Please design the outer wall of the robot's welded chassis: two per robot, 600 a year, indoors. Datum: the floor midway between the drive wheels, x rearward, z up.

- A 25 mm pivot pin at x = -260, z = 85, also held by a plate further in, pushes up with 5.5 kN. Its keeper needs M6 threads at x = -280 and -240, z = 107.
- A 200 mm wheel at x = 0, z = 100 runs through the plate's plane and can rise 14 mm.
- Plates 8 mm thick arrive from the sides at x = -215, 144 and ±387, with tabs 24 mm high centred at z = 262.
- Posts 8 mm thick at x = ±387 come up from below to z = 195.
- End plates finish at x = ±466, z = 289.
- Cross bars 40 mm wide lie at z = 289 (x = 160) and z = 304 (x = -160).
- A castor plate swings up to z = 168 below the front end.
- Hatch screws: M6 at x = ±327, z = 201.

Everything here lies in one plane, so this is a laser-cut 8 mm S355 plate with no bends. The pin gives 5,500/(25 x 7) = 31 MPa between its hole's chamfers, low for S355. That hole is reamed after welding, in line with the inner plate's.

The main strip runs from z = 185 to 289 and clears the swinging castor plate by 17 mm. Only at the pivot does a lug 100 mm wide reach down, to z = 50. A 234 mm arch leaves 17 mm round the wheel, about 3 mm when it is fully up, and 72 mm of plate above.

The slots have 0.2 mm of play a side, so the tabs place their plates for welding. The posts lap 10 mm into the lower edge. A step 15 mm high props the thinner cross bar. There is a window of 128 x 54 mm toward the rear. The M6 holes are tapped straight into the plate.

CAD program (CadQuery, mm):

```python
"""Outer plate."""

import cadquery as cq

HATCH_END_X = 391
LATCH_X = 327
LATCH_Z = 201
BASE_TOP, PAD_T, TOP_T = 322, 2, 6
PLATE = 8
SLOT_PLAY = 0.2
LEAD_IN = 0.5
TAB = 24
TAB_Z = 262
RAIL_X = 478
CROSS_X = 160
RAIL_W = 40
RAIL_H = 25
STRAP_T = 10
BULKHEAD_X = (-215, 144)
OUTER_BOTTOM = 185
POST_LAP = 10
WHEEL_D = 200
PIVOT_X = -260
PIVOT_Z = 85
PIVOT_D = 25
KEEPER_PITCH = 40
KEEPER_UP = 22
AXLE_Z = WHEEL_D / 2
TOP_Z = BASE_TOP - PAD_T
RAIL_TOP = TOP_Z - TOP_T
RAIL_BOTTOM = RAIL_TOP - RAIL_H
FRAME_X = RAIL_X - RAIL_W / 2 + PLATE  # outer face of an end frame
SIDES = (-1, 1)  # left, right; or front, rear


def pierce(d, points):
    """Cutters for round holes through the plate."""
    return cq.Workplane("XZ").pushPoints(points).circle(d / 2).extrude(PLATE, both=True)


def notch(u0, u1, v0, v1):
    """A cutter for a rectangular window or notch."""
    return cq.Workplane("XZ").moveTo((u0 + u1) / 2, (v0 + v1) / 2).rect(u1 - u0, v1 - v0).extrude(PLATE, both=True)


lug, stay = (PIVOT_X - 45, BULKHEAD_X[0] + PLATE / 2 + 6), HATCH_END_X - PLATE / 2

plate = (
    cq.Workplane("XZ")
    .polyline([
        (-FRAME_X, RAIL_BOTTOM), (-FRAME_X, OUTER_BOTTOM), (lug[0], OUTER_BOTTOM), (lug[0], PIVOT_Z - 35),
        (lug[1], PIVOT_Z - 35), (lug[1], OUTER_BOTTOM), (FRAME_X, OUTER_BOTTOM), (FRAME_X, RAIL_BOTTOM),
    ])
    .close()
    .extrude(PLATE / 2, both=True)
    .edges("|Y")
    .edges(cq.selectors.BoxSelector((lug[0] - 1, -PLATE, PIVOT_Z - 36), (lug[1] + 1, PLATE, OUTER_BOTTOM + 1)))
    .fillet(20)
)

# props the strap
prop = (
    cq.Workplane("XZ")
    .moveTo(-CROSS_X, RAIL_BOTTOM + (RAIL_H - STRAP_T) / 2)
    .rect(RAIL_W, RAIL_H - STRAP_T)
    .extrude(PLATE / 2, both=True)
)
plate = plate.union(prop).cut(pierce(WHEEL_D + 34, [(0, AXLE_Z)]))

# for the tabs of bulkheads and corner lugs
slots = (
    cq.Workplane("XZ")
    .pushPoints([(x, TAB_Z) for x in (*BULKHEAD_X, -stay, stay)])
    .rect(PLATE + 2 * SLOT_PLAY, TAB + 2 * SLOT_PLAY)
    .extrude(PLATE, both=True)
)
plate = plate.cut(slots)

for a in SIDES:
    # the corner post is lapped in here
    plate = plate.cut(notch(a * stay - PLATE / 2 - SLOT_PLAY, a * stay + PLATE / 2 + SLOT_PLAY, 0, OUTER_BOTTOM + POST_LAP))

window = notch(BULKHEAD_X[1] + 30, LATCH_X - 25, OUTER_BOTTOM + 25, RAIL_BOTTOM - 25).edges("|Y").fillet(20)
small_holes = [(a * LATCH_X, LATCH_Z) for a in SIDES] + [(PIVOT_X + a * KEEPER_PITCH / 2, PIVOT_Z + KEEPER_UP) for a in SIDES]

plate = (
    plate.cut(window)
    .cut(pierce(PIVOT_D, [(PIVOT_X, PIVOT_Z)]))
    .cut(pierce(6, small_holes))
    .edges("%CIRCLE")
    .filter(lambda e: abs(2 * e.radius() - PIVOT_D) < 1e-6)
    .chamfer(LEAD_IN)
)

result = plate
```
